Design the gear that drives a worm shaft from a servo's pinion, halving the speed to 1500 rpm. The pinion has 20 teeth of module 1.5 at 20°, 16 mm wide, and its axis is 45 mm from the worm's. The worm ends in a 17 mm seat, 15.8 long from a shoulder 20 across, with a 5 x 5 x 14 key and an M6 thread in its end for a screw and washer. The pinion's peak torque is 7.2 N m, in both directions. Play at the pitch circle may be 0.03 mm, half of which the pinion already has. The gear enters through a window 65 mm high and runs in gear oil. Thirty are made a year.

Centre distance and pinion settle the teeth: 2 x 45 / 1.5 - 20 = 40. The tip diameter is 63 mm, which just passes the 65 mm window.

At peak the tooth force is 7.2 / 0.015 = 480 N. Over 16 mm of width that bends a tooth with about 50 N/mm², so strength is easy. Wear matters more, because it would add to the play. Hence 16MnCr5, case-hardened.

Hardening distorts the teeth. They are hobbed first, then wire-cut to their final flanks, with each gap 0.015 mm wide of nominal. The bore is ground to 17 mm and has a broached keyway 5 wide and 2.3 deep.

The gear is a plain disc without a hub. At 16 mm it is 0.2 longer than the seat, so the end washer clamps the gear against the shoulder and not the shaft's end.

The model, in build123d:

```python
"""Rotary gear."""

from math import acos, cos, degrees, pi, radians, sin, tan
from typing import NamedTuple
from build123d import *

PX = (1, 0, 0)
PY = (0, 1, 0)
PZ = (0, 0, 1)
CUT = Mode.SUBTRACT


def polar(r, angle):
    return r * cos(radians(angle)), r * sin(radians(angle))


def outline(corners):
    with BuildSketch() as sketch:
        Polygon(*[corner[:2] for corner in corners], align=None)
        for u, v, *radius in corners:
            if any(radius):
                fillet(sketch.vertices().sort_by_distance((u, v, 0))[0], radius[0])
    return sketch.sketch


def prism(axis, section, start, end, mode=Mode.ADD):
    """Extrudes a sketch, or a list of corners, along that axis of the open part."""
    plane, way = {"X": (Plane.YZ.offset(start), PX), "Y": (Plane.XZ.offset(-start), PY), "Z": (Plane.XY.offset(start), PZ)}[axis]
    extrude(plane * (outline(section) if isinstance(section, list) else section), amount=end - start, dir=way, mode=mode)


def turned(profile, mode=Mode.ADD):
    """Revolves corners (diameter, z), which may have a radius, about the open part's z axis."""
    revolve(Plane.XZ * outline([(d / 2, *rest) for d, *rest in profile]), Axis.Z, mode=mode)


ROOT_R = 0.5  # in the corners of shoulders, key seats and keyways


class Key(NamedTuple):
    """A parallel key to DIN 6885 A, with the depths of its seat and its keyway."""

    width: float
    height: float
    length: float
    in_shaft: float
    in_hub: float


KEYS = {12: Key(4, 4, 18, 2.5, 1.8), 14: Key(5, 5, 14, 3, 2.3), 17: Key(5, 5, 14, 3, 2.3), 19: Key(6, 6, 22, 3.5, 2.8),
        50: Key(14, 9, 40, 5.5, 3.8), 70: Key(20, 12, 45, 7.5, 4.9)}  # by the shaft's diameter


class SpurPair(NamedTuple):
    pinion: int
    gear: int

    @property
    def ratio(self):
        return self.gear / self.pinion

    @property
    def centres(self):
        return SPUR_MODULE * (self.pinion + self.gear) / 2


ROTARY_SPURS = SpurPair(20, 40)
SPUR_MODULE, SPUR_WIDTH = 1.5, 16
PRESSURE_ANGLE, SPUR_BACKLASH = 20, 0.015  # off each gear's teeth, which are wire-cut after hardening in place of grinding
GEAR_BORE = 17
PINION_HUB_D = 31


def tooth_gaps(teeth):
    """The gaps between a spur gear's involute teeth, with rounded roots; one tooth stands on +x."""
    pitch_r = SPUR_MODULE * teeth / 2
    base_r, root_r, mouth_r = pitch_r * cos(radians(PRESSURE_ANGLE)), pitch_r - 1.25 * SPUR_MODULE, pitch_r + 1.15 * SPUR_MODULE
    start_r = max(base_r + 0.1 * SPUR_MODULE, root_r + 0.5 * SPUR_MODULE)

    def half_gap(r):
        rolled = [tan(a) - a for a in (radians(PRESSURE_ANGLE), acos(base_r / r))]
        return degrees((pi * SPUR_MODULE / 2 + SPUR_BACKLASH) / (2 * pitch_r) - rolled[0] + rolled[1])

    behind, ahead = ([polar(r, side * half_gap(r)) for r in (start_r, (start_r + mouth_r) / 2, mouth_r)] for side in (-1, 1))
    with BuildSketch() as gap:
        with BuildLine():
            ThreePointArc(*behind)
            Line(behind[-1], ahead[-1])
            ThreePointArc(*ahead[::-1])
            ThreePointArc(ahead[0], (root_r, 0), behind[0])
        make_face()
    with BuildSketch() as gaps, PolarLocations(0, teeth, 180 / teeth):
        add(gap.sketch)
    return gaps.sketch


def keyway(shaft_d):
    half, floor = KEYS[shaft_d].width / 2, shaft_d / 2 + KEYS[shaft_d].in_hub
    return [(0, -half, 0), (floor, -half, ROOT_R), (floor, half, ROOT_R), (0, half, 0)]


def gear_profile(teeth, bore, hub=0):
    """The turned blank. The teeth have chamfered ends, or run out on a cone into the hub."""
    tip_d = SPUR_MODULE * (teeth + 2)
    foot = [(PINION_HUB_D - 1, -hub), (PINION_HUB_D, 0.5 - hub), (PINION_HUB_D, PINION_HUB_D - tip_d), (tip_d, 0)] if hub else [(tip_d - 1, 0), (tip_d, 0.5)]
    return [(bore, 0.5 - hub), (bore + 1, -hub), *foot, (tip_d, SPUR_WIDTH - 0.5), (tip_d - 1, SPUR_WIDTH), (bore + 1, SPUR_WIDTH), (bore, SPUR_WIDTH - 0.5)]


teeth = ROTARY_SPURS.gear
bore = GEAR_BORE
hub = 0

with BuildPart() as gear:
    turned(gear_profile(teeth, bore, hub))
    prism("Z", tooth_gaps(teeth), -hub, SPUR_WIDTH, CUT)
    prism("Z", keyway(bore), -hub, SPUR_WIDTH, CUT)

result = gear.part
```
